Pressure body of a solenoid valve; its spool joins pump P and tank T to work ports A and B. Origin: mounting-face centre, x along the spool, z up, mm.

- M5 bolts from above: (21.5, ±15.5), (-19, ±16.25).
- Ports, 7.5 diameter at most, O-rings 9.25 × 1.78: P (0, 10.4), T (0, -10.4), A (8.8, 0), B (-8.7, 0).
- 3 mm locating pin: (-11.5, 16.25).
- Spool: 12 diameter at z 24; 9 mm lands at x ±9; stroke ±2.5; tank oil at both ends.
- Three-armed centring washers, 9 radius, rest at x ±16.5.
- Solenoid tubes: M20 × 1, collars at x ±32.5, O-rings 17.8 × 2.4.
- Wiring box: z 46.5, M4 at (2, -15), (-2, 15).

P, A and B see 140 bar, tank 105; 20 L/min of mineral oil, -20 to 70 °C. One bar between the spool's ends would match its spring. Valve pitch 50. 20,000 a year.

Both spool ends must stay at one pressure, and that settles the process. Two bridges, below and above the bore, join the end chambers; drilling could make them only with plugged cross-holes. The body is therefore sand cast in GJL-300 on a core. Port T opens straight into the lower bridge.

The core also leaves rough rings for P, A and B. Their edges meter the oil, so the galleries are then machined, 15 mm in diameter and 6 mm wide. Each 9 mm land overlaps its gallery by 1.5 mm on both sides, and the stroke opens 1 mm. The cast rings sit 1 mm below the bore's axis, which leaves 3.7 mm of iron under the upper bridge.

The bore's mouths flare to 15 mm, so that return oil passes round the washers. Between the M20 threads and the nearest bolt holes 2.75 mm of iron remains. Port seats are 1.35 mm deep and squeeze the 1.78 mm rings by 24%.

The model, in CadQuery:

```python
"""Body."""

import cadquery as cq
from math import radians, tan

BOLTS = [(21.5, -15.5), (-19, -16.25), (-19, 16.25), (21.5, 15.5)]
PORTS = {"P": (0, 10.4), "T": (0, -10.4), "A": (8.8, 0), "B": (-8.7, 0)}
DOWEL_AT, DOWEL_D, DOWEL_L = (-11.5, 16.25), 3, 10
BOLT_HOLE, PORT_D, PORT_SEAT_D, PORT_SEAT = 5.5, 7, 12.7, 1.35  # seats for AS568-012 rings
PORT_DEPTH = {"P": 23, "T": 8, "A": 15, "B": 15}
BODY_L, BODY_W, BODY_H, AXIS_H = 65, 46, 46.5, 24
END = BODY_L / 2
STOCK, CAST_R, TAG = 1.5, 9, 9.5
BORE = 12
GALLERY_PITCH, GALLERY_W, GALLERY_D = 9, 6, 15  # machined metering edges
GALLERIES = (-GALLERY_PITCH, 0, GALLERY_PITCH)
CORED_D, CORED_W, CORED_DROP = 21, 4.6, 1  # the cast rings round them
ARCH_H, ARCH_W, ARCH_T = 39.5, 12, 4.6  # upper tank bridge
SEAT_X, MOUTH = 16.5, 1.5  # the bore's mouths flare, so that return oil passes round the washers
TUBE_THREAD, TUBE_PITCH, TUBE_TAP = 20, 1, 13  # M20 x 1
GLAND_D, GLAND_W, GLAND_LEAD = 21.8, 3.15, 0.8
BOX_SCREWS = [(2, -15), (-2, 15)]
M4_TAP = 9
M4_DRILL = 11.5
CAP_T = 2


def slope(length, degrees):
    return length * tan(radians(degrees))


def blind_hole(d, depth, point, thread=0, thread_depth=0):
    """The room of a drilled, perhaps tapped hole from z = 0 downward."""
    hole = (
        cq.Workplane("XZ")
        .polyline([(0, 0), (d / 2, 0), (d / 2, -depth), (0, -depth - slope(d / 2, 90 - point / 2))])
        .close()
        .revolve(360, (0, 0, 0), (0, 1, 0))
    )
    if thread:
        hole = hole.union(cq.Workplane("XY").circle(thread / 2).extrude(-thread_depth))
    return hole


def body_blank():
    """The casting's outside: parted on y = 0, with stock on base, top and ends."""
    outline = (
        cq.Sketch()
        .rect(BODY_L + 2 * STOCK + 1, BODY_H + 2 * STOCK + 1)
        .vertices()
        .fillet(CAST_R)
    )
    blank = (
        cq.Workplane("XZ", origin=(0, 0, BODY_H / 2))
        .placeSketch(outline)
        .extrude(BODY_W / 2, taper=1.2)
        .mirror("XZ", union=True)
    )
    t_side, p_side = (0, -BODY_W / 2, 0), (0, BODY_W / 2, 0)
    work_tags = [(-15, 18), (15, 18)]
    fields = (  # sunk fields for the foundry's marks
        cq.Workplane("XZ", origin=t_side)
        .moveTo(14, 24)
        .rect(18.5, 11.5)
        .moveTo(-12, 23.5)
        .rect(7, 7)
        .extrude(-0.3, taper=20)
    )
    port_tags = (  # port tags
        cq.Workplane("XZ", origin=t_side).moveTo(14, 9.5).rect(TAG, TAG).extrude(-0.8, taper=20)
    )
    rounds = (
        cq.Workplane("XZ", origin=p_side).pushPoints(work_tags).circle(8.25).extrude(0.3, taper=20)
    )
    squares = (
        cq.Workplane("XZ", origin=p_side)
        .pushPoints([(0, 34), *work_tags])
        .rect(TAG, TAG)
        .extrude(0.8, taper=20)
    )
    return blank.cut(fields).cut(port_tags).cut(rounds).cut(squares)


def body_core():
    """Cored ways: galleries B, P and A, both end chambers and their two tank bridges"""
    chamber_x, bridge_y, bridge_z = SEAT_X + 3.5, -11.5, 8
    rings = (
        cq.Workplane("YZ", origin=(0, 0, AXIS_H - CORED_DROP))
        .pushPoints([(0, 0, x) for x in GALLERIES])
        .cylinder(CORED_W, CORED_D / 2)
        .edges("%CIRCLE")
        .fillet(1.5)
    )

    def basin(grow):
        """The room inside the lower bridge's centre line, grown on all sides."""
        return (
            cq.Workplane("XY", origin=(0, 0, bridge_z - 3.5))
            .polyline([
                (-chamber_x, 11), (-chamber_x, -4), (-11, bridge_y),
                (11, bridge_y), (chamber_x, -4), (chamber_x, 11),
            ])
            .close()
            .offset2D(grow, "intersection")
            .extrude(7)
            .edges("|Z and (not >Y)")
            .fillet(8 + grow)
        )

    beyond = cq.Workplane("XY", origin=(0, 6, bridge_z)).box(
        BODY_L, 20, 20, centered=(True, False, True)
    )
    bridge = basin(2.5).cut(basin(-2.5)).cut(beyond).faces("|Z").edges().fillet(2)

    chambers = (
        cq.Workplane("XY", origin=(0, 0, bridge_z))
        .pushPoints([(-chamber_x, 0.5), (chamber_x, 0.5)])
        .rect(4.8, 10)
        .extrude(AXIS_H - bridge_z)
        .edges("|Z")
        .fillet(2)
    )

    def vault(grow):
        """The room under the upper bridge's centre line, grown at top and sides."""
        return (
            cq.Workplane("XY", origin=(0, 0, AXIS_H))
            .box(2 * (chamber_x + grow), ARCH_W, ARCH_H + grow - AXIS_H, centered=(True, True, False))
            .edges("|Y and >Z")
            .fillet(5.5 + grow)
        )

    # keeps both ends of the spool at one pressure
    arch = vault(ARCH_T / 2).cut(vault(-ARCH_T / 2)).faces("|Y").edges("not <Z").fillet(2)
    return rings.union(bridge).union(chambers).union(arch)


body = body_blank().intersect(
    cq.Workplane("XY").box(BODY_L, BODY_W, BODY_H, centered=(True, True, False))
)
body = body.cut(body_core())

# half of the spool bore, with its mouth, tube thread and gland
tube_r = (TUBE_THREAD - TUBE_PITCH) / 2
bore = (
    cq.Workplane("XZ", origin=(0, 0, AXIS_H))
    .polyline([
        (0, 0),
        (0, BORE / 2),
        (SEAT_X - MOUTH, BORE / 2),
        (SEAT_X, BORE / 2 + MOUTH),
        (SEAT_X, tube_r),
        (END - TUBE_TAP, tube_r),
        (END - TUBE_TAP, TUBE_THREAD / 2),
        (END - GLAND_W, TUBE_THREAD / 2),
        (END - GLAND_W, GLAND_D / 2),
        (END - GLAND_LEAD, GLAND_D / 2),
        (END, GLAND_D / 2 + slope(GLAND_LEAD, 30)),
        (END, 0),
    ])
    .close()
    .revolve(360, (0, 0, 0), (1, 0, 0))
)
body = body.cut(bore).cut(bore.mirror("YZ"))
body = body.cut(
    cq.Workplane("YZ", origin=(0, 0, AXIS_H))
    .pushPoints([(0, 0, x) for x in GALLERIES])
    .cylinder(GALLERY_W, GALLERY_D / 2)
)

body = body.cut(cq.Workplane("XY").pushPoints(BOLTS).circle(BOLT_HOLE / 2).extrude(BODY_H))
for port, (x, y) in PORTS.items():
    drilled = blind_hole(PORT_D, PORT_DEPTH[port], 140).rotate((0, 0, 0), (1, 0, 0), 180)
    body = body.cut(drilled.translate((x, y, 0)))
    body = body.cut(cq.Workplane("XY").center(x, y).circle(PORT_SEAT_D / 2).extrude(PORT_SEAT))
dowel = blind_hole(DOWEL_D, DOWEL_L - CAP_T + 0.5, 140).rotate((0, 0, 0), (1, 0, 0), 180)
body = body.cut(dowel.translate((*DOWEL_AT, 0)))
for x, y in BOX_SCREWS:
    body = body.cut(blind_hole(3.3, M4_DRILL, 140, 4, M4_TAP).translate((x, y, BODY_H)))

result = body
```
